This is the foot of a lid lift inside an argon glove box. It lies on the box's flat 3 mm steel floor, over four blind M6 nuts welded in at 72 mm either way in x and 64 in y from the axis of the lifting screw. The screw's lower end runs in a 6001 bearing (12 x 28 x 8 mm), whose top is level with the part's top face, and presses down with up to 1350 N when the motor stalls. An aluminium column stands on the part, with M5 threads in its end at x -41, y ±45 and x 12, y ±55; a gusset behind it has one at x -73, y 0, and a sheet cover is held by M4 screws at x 32, y ±20. A stay welded under the box's roof holds the column 832 mm above the part. Lid and head, an estimated 550 N, hang 378 mm in front of the screw. Twelve lifts are built a year.

The floor is thin sheet with blind nuts, so everything must come together on one stiff plate that is then bolted down from above. It is 170 x 150 x 10 mm, laser-cut from 6061 plate and bored.

Column and gusset are screwed on from below. Their M5 heads are countersunk, or the plate wouldn't lie flat.

The bearing's seat is 28 mm wide and 8 deep. Under it a 23 mm hole leaves a lip 2 mm thick that carries only the outer ring. The bearing presses on it with 1350 N on 200 mm², or 6.7 MPa. The sheet floor is too limp to back the lip, so it must also stand bending: with the whole load at its inner edge, 2.5 mm from a root 88 mm round, that is 58 MPa, and 6061-T6 yields at about 240.

The hanging lid tips the lift with 550 x 0.378 = 208 N m. If the bolts alone held that over their 144 mm spacing, the rear two would carry 720 N each, or 36 MPa in an M6. Their 7 mm holes let the column be shifted by half a millimetre before tightening.

The model, in build123d:

```python
"""Lift base. The screw stands on the bearing in it."""

from build123d import *

RIGHT = (1, 0, 0)
BACK = (0, 1, 0)
UP = (0, 0, 1)
DOWN = (0, 0, -1)
CUT = Mode.SUBTRACT


def corners(u, v):
    return [(-u, -v), (u, -v), (-u, v), (u, v)]


CLEAR = {3: 3.4, 4: 4.5, 5: 5.5, 6: 6.6, 8: 9, 10: 11, 12: 13}
EASE = 0.5
LIFT_BASE_L, LIFT_BASE_W, LIFT_BASE_T, LIFT_BOLTS = 170, 150, 10, corners(72, 64)
COLUMN_BACK = -47
COLUMN_SCREWS = [(-41, -45), (-41, 45), (12, -55), (12, 55)]
LIFT_SHOULDER_D = 23
COVER_SCREWS = [(32, -20), (32, 20)]


def at(origin, z=UP, x=None):
    return Location(Plane(origin=origin, z_dir=z, x_dir=x or (BACK if abs(Vector(z).X) > 0.999 else RIGHT if abs(Vector(z).X) < 1e-9 else UP)))


def pegs(d, starts, way, length, mode=Mode.ADD):
    with Locations(*[at(p, way) for p in starts]):
        Cylinder(d / 2, length, align=(Align.CENTER, Align.CENTER, Align.MIN), mode=mode)


def drill(d, starts, way, depth):
    pegs(d, starts, way, depth, CUT)


def disc(d, z0, z1, mode=Mode.ADD):
    pegs(d, [(0, 0, z0)], UP, z1 - z0, mode)


def countersink(m, starts, way, depth):
    """Clearance holes for ISO 10642 screws."""
    drill(CLEAR[m], starts, way, depth)
    with Locations(*[at(p, way) for p in starts]):
        Cone(1.12 * m, m / 2, 0.62 * m, align=(Align.CENTER, Align.CENTER, Align.MIN), mode=CUT)


def seat(d, mouth, way, depth):
    """A bore for a fit, with its lead-in."""
    drill(d, [mouth], way, depth)
    with Locations(at(mouth, way)):
        Cone(d / 2 + EASE, d / 2, EASE, align=(Align.CENTER, Align.CENTER, Align.MIN), mode=CUT)


def outline(points, plane=Plane.XY):
    """A closed sketch through (u, v), or (u, v, radius) for a round corner."""
    with BuildSketch(plane) as sketch:
        Polygon(*[p[:2] for p in points], align=None)
        for u, v, r in [p for p in points if len(p) == 3 and p[2]]:
            fillet(sketch.vertices().sort_by_distance((u, v, 0))[0], r)
    return sketch.sketch


def oblong(w, h, r=0, u=0, v=0):
    return [(u - w / 2, v - h / 2, r), (u + w / 2, v - h / 2, r), (u + w / 2, v + h / 2, r), (u - w / 2, v + h / 2, r)]


def slab(points, start, end, plane=Plane.XY, mode=Mode.ADD):
    extrude(outline(points, plane.offset(start)), amount=end - start, dir=plane.z_dir, mode=mode)


BEARINGS = {608: (8, 22, 7), 6001: (12, 28, 8), 6004: (20, 42, 12)}
GUSSET_FOOT = COLUMN_BACK - 26

with BuildPart() as base:
    slab(oblong(LIFT_BASE_L, LIFT_BASE_W, 1), 0, LIFT_BASE_T)
    seat(BEARINGS[6001][1], (0, 0, LIFT_BASE_T), DOWN, BEARINGS[6001][2])
    disc(LIFT_SHOULDER_D, 0, LIFT_BASE_T, CUT)
    drill(7, LIFT_BOLTS, UP, LIFT_BASE_T)
    drill(4, COVER_SCREWS, UP, LIFT_BASE_T)
    countersink(5, COLUMN_SCREWS + [(GUSSET_FOOT, 0)], UP, LIFT_BASE_T)

result = base.part
```
